A hollow shaft inside a robot's wrist carries one drive forwards while a second, 12 mm shaft turns inside it.

Positions along it, from the rear face of its spur wheel:
- 0 to 16 mm: spur wheel, bore 25 mm with 0.02 mm of interference, shrunk on from behind against a stop
- 23 to 35 mm: needle bearing for a 25 mm shaft, running directly on it
- 126 to 138 and 308 to 320 mm: ball bearings, bore 25 mm; the first needs a stop behind it
- 139 to 146 mm: lip seal for 25 mm
- from 320 mm: mitre gear, bore 25 mm with 0.03 mm of interference, pressed on
- 0 and 336.5 mm: thrust washers bear on the end faces, the front one through a thin shim

The inner shaft runs in a needle bush at each end, 16 mm outside and 10 mm long. A 16 × 3 mm seal sits in front of the rear bush.

Torque reaches 56 N m, at up to 2,210 rpm, in oil. 500 a year.

Needle rollers and a seal lip run straight on the outside, so it must be hard and ground. Hardened hollow shafting, 25 mm outside and 14 mm inside, comes that way. It is sawn and faced to 336.5 mm, because both ends carry thrust washers.

Each end is bored to 16 mm: 10 mm deep in front for the bush, and 13.5 mm deep behind for bush and seal.

Both gears are keyed, but their tight fits carry the torque: at a friction of 0.12 the spur wheel's holds about 80 N m. A key alone would bear 370 MPa at 56 N m, on 8 mm of straight flank that stands 1.5 mm out of the shaft, which is too much for a drive that keeps reversing. The keyways are 6 mm wide, 14 mm long and only 2.5 mm deep, for low keys. They lie over the bored ends, where 2 mm of wall remains. Even a plain 20/16 mm tube would see only 60 MPa there at 56 N m.

Two circlip grooves, 1.3 mm wide, replace shoulders that this stock doesn't have. One at 16 mm stops the spur wheel. The other ends at 126 mm, behind the rear ball bearing.

CAD program (build123d, mm):

```python
"""A5 tube."""

import math
from collections import namedtuple
from functools import cache
from build123d import *

CENTRE = ((0, 0),)
PITCH = {3: 0.5, 4: 0.7, 5: 0.8, 6: 1, 8: 1.25, 10: 1.5, 12: 1.75, 16: 2, 20: 2.5, 24: 3}
LEAD = 0.5  # lead-in chamfers
RING_LEAD = 1.5, 2.6  # wide and long, where an O-ring enters a milled bore: 30 degrees, the flattest chamfer mill
SEAL_LEAD = 1.5, 4  # the same on turned pieces, 20 degrees
Cut = namedtuple("Cut", "kind way level d depth spots cored pitch tilt sealed", defaults=(CENTRE, 0, 0, 0, False))
Key = namedtuple("Key", "width height length sunk")  # DIN 6885 A
Gear = namedtuple("Gear", "module teeth width")


def sign(way):
    return 1 if way[0] == "+" else -1


def point(way, level, spot=(0, 0)):
    place = list(spot)
    place.insert("XYZ".index(way[1]), level)
    return Vector(*place)


def side(way, level, spot=(0, 0)):
    """The plane at level that looks along way."""
    return Plane(point(way, level, spot), (0, 1, 0) if way[1] == "X" else (1, 0, 0), point(way, sign(way)))


def on(way, level, spot=(0, 0), turn=0, tilt=0):
    """Places a piece with its z along way."""
    return Rot(0, tilt, 0) * side(way, level, spot).location * Rot(0, 0, turn)


def cutter(cut):
    """What one feature takes away below z = 0."""
    r, pitch = cut.d / 2, cut.pitch or PITCH.get(cut.d, 0)
    if cut.kind == "tap":
        core, floor = r - pitch / 2, -cut.depth - 2 * pitch
        wall = [(r, 0), (r, -cut.depth), (core, -cut.depth), (core, floor), (0, floor - 0.36 * core)]
    elif cut.kind == "back":  # a ring behind a flange
        return spun([(cut.cored / 2, 0), (r, 0), (r, -cut.depth), (cut.cored / 2, -cut.depth)])
    elif cut.kind in ("bore", "ream"):
        wide, long = RING_LEAD if cut.sealed else (LEAD, LEAD)
        wall = [(r + wide, 0), (r, -long), (r, -cut.depth), (0, -cut.depth)]
    elif cut.kind == "notch":
        return spun([(0, 1), (r + 1, 1), (1, 1 - r), (1, -cut.depth), (0, -cut.depth - 0.36)])
    else:
        wall = [(r, 0), (r, -cut.depth), (0, -cut.depth - 0.36 * r * (cut.kind == "drill"))]
    return spun([(0, 0), *wall])


def pocket(cut):
    """A cutter of d covers the rectangle, or runs along the line, between two spots."""
    plane = side(cut.way, cut.level)
    a, b = (plane.to_local_coords(point(cut.way, cut.level, spot)) for spot in cut.spots)
    size = abs(a.X - b.X) + cut.d, abs(a.Y - b.Y) + cut.d
    with BuildSketch(plane) as mouth, Locations((a + b) / 2):
        if cut.kind == "pocket" and min(size) > cut.d + 0.01:
            RectangleRounded(*size, cut.d / 2)
        else:
            SlotCenterToCenter((b - a).length, cut.d, rotation=math.degrees(math.atan2(b.Y - a.Y, b.X - a.X)))
    return Solid.extrude(mouth.sketch.face(), plane.z_dir * -cut.depth)


def remove(*bodies):
    add(bodies, clean=False, mode=Mode.SUBTRACT)


def machine(cuts, place=Location()):
    """Takes machined features out of the part that is being built, one kind after the other."""
    for kinds in (("face", "pocket", "slot", "back"), ("sink",), ("bore", "ream"), ("drill", "notch"), ("tap",)):
        chosen = [cut for cut in cuts if cut.kind in kinds]
        tools = [pocket(cut) for cut in chosen if cut.kind in ("pocket", "slot")]
        tools += [cutter(cut).moved(on(cut.way, cut.level, spot, tilt=cut.tilt)) for cut in chosen if cut.kind not in ("pocket", "slot") for spot in cut.spots]
        if tools:
            remove(*(tool.moved(place) for tool in tools))


def outline(points):
    """A face through (x, y) or (x, y, corner radius)."""
    face = Face(Wire.make_polygon([p[:2] for p in points]))
    for p in points:
        if len(p) > 2 and p[2]:
            face = face.fillet_2d(p[2], [face.vertices().sort_by_distance((*p[:2], 0))[0]])
    return face


def spun(profile, place=Location()):
    """A solid of revolution about z through (radius, z) or (radius, z, corner radius)."""
    return Solid.revolve(Plane.XZ * outline(profile), 360, Axis.Z).moved(place)


def stepped(steps, inside=False, sealed=None):
    """(radius, z) along turned steps (start, (d, to), (d, to), ...), with a lead-in on each outer corner; a long one on the diameter that is sealed."""
    z, line, way = steps[0], [], -1 if inside else 1
    sizes = [d for d, _ in steps[1:]]
    for k, (d, to) in enumerate(steps[1:]):
        r, (wide, long) = d / 2, SEAL_LEAD if d == sealed else (LEAD, LEAD)
        first = d and (k == 0 or way * (d - sizes[k - 1]) >= 2 * LEAD)
        last = d and (k == len(sizes) - 1 or way * (d - sizes[k + 1]) >= 2 * LEAD)
        line += [(r - way * wide, z), (r, z + long)] if first else [(r, z)]
        line += [(r, to - long), (r - way * wide, to)] if last else [(r, to)]
        z = to
    return list(dict.fromkeys(line))


def turned(outside, inside=None, sealed=None):
    """A stepped round body along z, with a stepped bore if there is one (0 where it is solid)."""
    back = stepped(inside, True) if inside else [(0, outside[0]), (0, outside[-1][1])]
    return spun(stepped(outside, sealed=sealed) + back[::-1])


TUBE_KEY = Key(6, 4, 14, 2.5)
FINE_KEY = Key(4, 4, 12, 2.5)


def keyway(key, d, middle):
    """A closed keyway on the +x side of a shaft along z."""
    run = (key.length - key.width) / 2
    return Cut("pocket", "+X", d / 2, key.width, key.sunk, ((0, middle - run), (0, middle + run)))


def rod(d, start, end, spot=(0, 0)):
    return Solid.make_cylinder(d / 2, end - start, Plane((*spot, start)))


@cache
def make_ring(bore, d, width):
    """A flat ring; here it cuts the circlip grooves."""
    with BuildPart() as part:
        with BuildSketch():
            Circle(d / 2)
            Circle(bore / 2, mode=Mode.SUBTRACT)
        extrude(amount=width)
    return part.part


WRIST_WHEEL = Gear(2, 62, 16)
Mitre = namedtuple("Mitre", "gear bore hub front back key")  # from the apex
A6_MITRE = Mitre(Gear(2, 19, 7), 12, 21, 15, 30, FINE_KEY)
A5_WHEEL_AT = -372
Shaft = namedtuple("Shaft", "d wall length key ends")
THRUST_BEARING = (12, 21, 5)
MITRE_SHIM = (17, 24, 0.5)
A5_TUBE = Shaft(25, 5.5, -A6_MITRE.back - THRUST_BEARING[2] - MITRE_SHIM[2] - A5_WHEEL_AT, TUBE_KEY, 8)
NECK_BEARING_AT = -246
TUBE_CLIP, CLIP_GROOVE = (23.9, 30, 1.2), 1.3  # DIN 471
TUBE_GROOVES = WRIST_WHEEL.width, NECK_BEARING_AT - A5_WHEEL_AT - CLIP_GROOVE  # the A5 wheel's stop, and behind the rear bearing
BUSH_D, BUSH_WIDTH = 16, 10  # HK1210
CENTRE_SEAL, CENTRE_SEAL_AT = (12, BUSH_D, 3), BUSH_WIDTH + 0.5  # in front of the rear bush
BUSH_SEATS = Cut("bore", "-Z", 0, BUSH_D, CENTRE_SEAL_AT + CENTRE_SEAL[2]), Cut("bore", "+Z", A5_TUBE.length, BUSH_D, BUSH_WIDTH)


def shaft_cuts(shaft):
    return tuple(keyway(shaft.key, shaft.d, z) for z in (shaft.ends, shaft.length - shaft.ends))


def make_shaft(shaft, seats):
    """Both ends are faced and chamfered."""
    with BuildPart() as part:
        add(turned((0, (shaft.d, shaft.length))))
        if shaft.wall:
            remove(rod(shaft.d - 2 * shaft.wall, 0, shaft.length))
        machine(shaft_cuts(shaft) + seats)
    return part.part


with BuildPart() as part:
    add(make_shaft(A5_TUBE, BUSH_SEATS))
    remove(*(Pos(0, 0, z) * make_ring(*TUBE_CLIP[:2], CLIP_GROOVE) for z in TUBE_GROOVES))

result = part.part
```
